A 4 mm laminate roof, spanning an opening 630 mm wide, would dish under the monitor that stands on it. Design the stiffener that goes beneath. Two share the monitor's 150 N equally, and the monitor may later be moved to the middle of the span. The board has two 4.5 mm holes for each stiffener, 600 mm apart and centred on the opening, for M4 screws with lock nuts 7 mm across flats underneath. The stiffener is screwed on before the board slides into the rails at either side, and has to pass between them. Sag should stay below 1 mm. It lives indoors, in slightly oily air. We make 4 a year.

Stock aluminium angle, 25 x 25 x 3 mm, is enough: one leg lies flat under the board and the other hangs down as the rib. It is sawn, drilled and anodised.

Each bearer takes 75 N. At mid-span between the screws the moment is 75 x 600 / 4 = 11,250 N mm. The angle has about 8,200 mm⁴ about the axis parallel to the board. Nothing holds it sideways between its screws, though, so it bends that way too. With its product of inertia of 4,830 mm⁴, only 8,200 - 4,830² / 8,200 = about 5,360 mm⁴ counts. It sags 75 x 600³ / (48 x 70,000 x 5,360) = 0.90 mm, just below the 1 mm allowed, and sees about 32 N/mm².

The length is 620 mm, 5 mm clear of the rail at each end. The two 4.5 mm holes lie 15 mm from the outer corner of the angle. That leaves 12 mm to the hanging leg, so the lock nut and a spanner have room.

CAD program (build123d, mm):

```python
"""Roof bearer. An angle along z; its leg on y = 0 lies under the roof."""

from build123d import *

CLEAR = {3: 3.4, 4: 4.5, 5: 5.5, 6: 6.6, 8: 9}  # clearance holes
BEARER, BEARER_T, BEARER_L, BEARER_PITCH, BEARER_HOLE = 25, 3, 620, 600, 15  # angles under the monitor
X = Vector(1, 0, 0)
Y = Vector(0, 1, 0)


def frame(origin, x, z):
    return Plane(origin, x_dir=x, z_dir=z).location


def bearer_section():
    return outline([(0, 0), (BEARER, 0), (BEARER, BEARER_T), (BEARER_T, BEARER_T), (BEARER_T, BEARER), (0, BEARER)], Plane.XY)


def outline(corners, plane):
    """A polygon on a plane; a third number rounds a corner."""
    with BuildSketch() as shape:
        with BuildLine():
            Polyline(*[c[:2] for c in corners], close=True)
        make_face()
        for x, y, radius in (c for c in corners if len(c) == 3):
            fillet(shape.vertices().sort_by_distance((x, y, 0))[0], radius)
    return plane * shape.sketch


def through_x(spots):
    """Places on the leg that lies on y = 0, from (x, z)."""
    return [frame((x, 0, z), X, Y) for x, z in spots]


def about(half, middle=0):
    return middle - half, middle + half


with BuildPart() as bearer:
    extrude(bearer_section(), amount=BEARER_L / 2, both=True)
    with Locations(*through_x([(BEARER_HOLE, z) for z in about(BEARER_PITCH / 2)])):
        Hole(CLEAR[4] / 2, BEARER_T + 1)

result = bearer.part
```
